A regulating transformer stands on two of these parts and is lifted by two more above it. They also tie its guide rods and hold its chain shafts. One part should serve in all four places.

- Datum: the core clamps' face, at mid-depth of the core, in the plane the shaft housings bear on. x runs outward, y along the part, z away from the core.
- Clamps: flanges at y ±40 to ±80; M8 bolts come from the core's side at x 27, y ±64.
- Guide rods: M12 ends at x 27, y ±132.8, each pulling 2 kN towards the core.
- Shafts: axes at y ±100, z 34.7. Each housing has two M5 screws 41 mm apart in y and needs 3 mm of chain adjustment either way in z.
- Feet: M10 bolts at x 27, y ±170, on a face at z 70.
- Slings: near y ±170; the transformer weighs about 180 kg.
- Cable saddles: M4 at x 27, y 0 and 100.
- 1200 a year.

Clamps and feet need two parallel faces 70 mm apart, and the housings an upright one between them. That is a channel: 400 mm long, 70 high and 50 wide, laser-cut and folded from 4 mm S235, then zinc-plated.

The rods pull 53 mm outside the clamps' edges. 2000 N × 53 mm is 106 N m, and on a section modulus of about 14,700 mm³ that gives 7 MPa. The flange also bends locally between rod and web. That is the weaker spot, to be tested at 2 kN.

The housings' screws pass through upright slots of 12 × 5.5 mm, so each shaft can be shifted to tension its chains. The shafts end inside their housings, and the web stays closed there.

Holes of 10.5 mm take pressed-in M8 nuts, so the clamp bolts are tightened from one side. Two 20 mm holes in the web were meant for the slings, but neither shackles nor hooks may be used in them: the flange above reaches 50 mm out, so a shackle cannot stand upright and a hook's latch cannot close. These holes should be left out. Instead, M10 lifting eye bolts go into the foot holes of the two upper beams, each with a washer and nut under the flange, and the slings run at most 30° from upright. If only two of the four carry, each is pulled 883 N up and 510 N sideways. On a strip of flange about 65 mm wide, (883 N × 23 mm + 510 N × 25 mm) / 173 mm³ is 191 MPa, under the 235 MPa at which S235 yields. That margin is small, so a test lift must come first. The foot holes of every copy thus serve for feet or slings, which saves a second part.

The model, in FreeCAD:

```python
"""Beam. As it lies on the upper clamps; the slots for the bearing housings tension the chains.
Here x runs along the part and y outward, the brief's y and x; z = 0 is at mid-height, 35 mm above the clamps' face."""

import math
import FreeCAD as App
import Part
from FreeCAD import Vector

CHANNEL_T = 4
BEARER_Y = 170
REG_CLAMP_BOLT_Y = 64
BEAM_L, BEAM_H, BEAM_W, BEAM_X = 400, 70, 50, 240
SLING_HOLE = 20
CHAIN_PITCH = 9.525
CHAIN_H = 8.2
TEETH = 16
PITCH_R = CHAIN_PITCH / 2 / math.sin(math.pi / TEETH)
LINKS_ACROSS = 21
SHAFT_Y = LINKS_ACROSS * CHAIN_PITCH / 2
HOUSING_SCREWS = 41
CARRIAGE_FACE = SHAFT_Y + PITCH_R - CHAIN_H / 2
AXLE_L = 25
ROD_X = 267
ROD_Y = CARRIAGE_FACE + AXLE_L / 2
ROD_THREAD = 12
BEAM_TIE_Y = 100
CLEAR = {3: 3.4, 4: 4.5, 5: 5.5, 6: 6.6, 8: 9, 10: 11, 12: 13.5}
CLINCH_HOLE = {6: 8.7, 8: 10.5}


def rounded_bar(length, height, back, front, radius):
    """A bar along x from y = back to y = front, with its two long back edges rounded."""
    bar = Part.makeBox(length, front - back, height, Vector(-length / 2, back, -height / 2))
    edges = [e for e in bar.Edges
             if abs(e.CenterOfMass.x) < 1e-6 and abs(e.CenterOfMass.y - back) < 1e-6]
    return bar.makeFillet(radius, edges)


def channel(length, height, flange):
    """A channel along x with the back of its web on y = 0."""
    outside = rounded_bar(length, height, 0, flange, 2 * CHANNEL_T)
    inside = rounded_bar(length, height - 2 * CHANNEL_T, CHANNEL_T, flange, CHANNEL_T)
    return outside.cut(inside)


def slot(x, length, width):
    """Cutter for an upright slot through the web."""
    r = width / 2
    h = length / 2 - r
    a, b = Vector(x - r, 0, -h), Vector(x - r, 0, h)
    c, d = Vector(x + r, 0, h), Vector(x + r, 0, -h)
    wire = Part.Wire([
        Part.LineSegment(a, b).toShape(),
        Part.Arc(b, Vector(x, 0, h + r), c).toShape(),
        Part.LineSegment(c, d).toShape(),
        Part.Arc(d, Vector(x, 0, -h - r), a).toShape(),
    ])
    return Part.Face(wire).extrude(Vector(0, CHANNEL_T, 0))


y, flange = ROD_X - BEAM_X, (BEAM_H - CHANNEL_T) / 2
beam = channel(BEAM_L, BEAM_H, BEAM_W)

cutters = []
for x, z, bore in ((REG_CLAMP_BOLT_Y, -flange, CLINCH_HOLE[8]), (BEAM_TIE_Y, -flange, 4), (ROD_Y, -flange, ROD_THREAD + 0.2), (BEARER_Y, flange, CLEAR[10])):
    for side in (-1, 1):
        cutters.append(Part.makeCylinder(bore / 2, CHANNEL_T, Vector(side * x, y, z - CHANNEL_T / 2)))
cutters.append(Part.makeCylinder(4 / 2, CHANNEL_T, Vector(0, y, -flange - CHANNEL_T / 2)))

for side in (-1, 1):
    for screw in (-HOUSING_SCREWS / 2, HOUSING_SCREWS / 2):
        cutters.append(slot(side * SHAFT_Y + screw, 12, CLEAR[5]))
    cutters.append(Part.makeCylinder(SLING_HOLE / 2, CHANNEL_T, Vector(side * BEARER_Y, 0, 0), Vector(0, 1, 0)))

result = beam.cut(cutters)
Part.show(result)
```
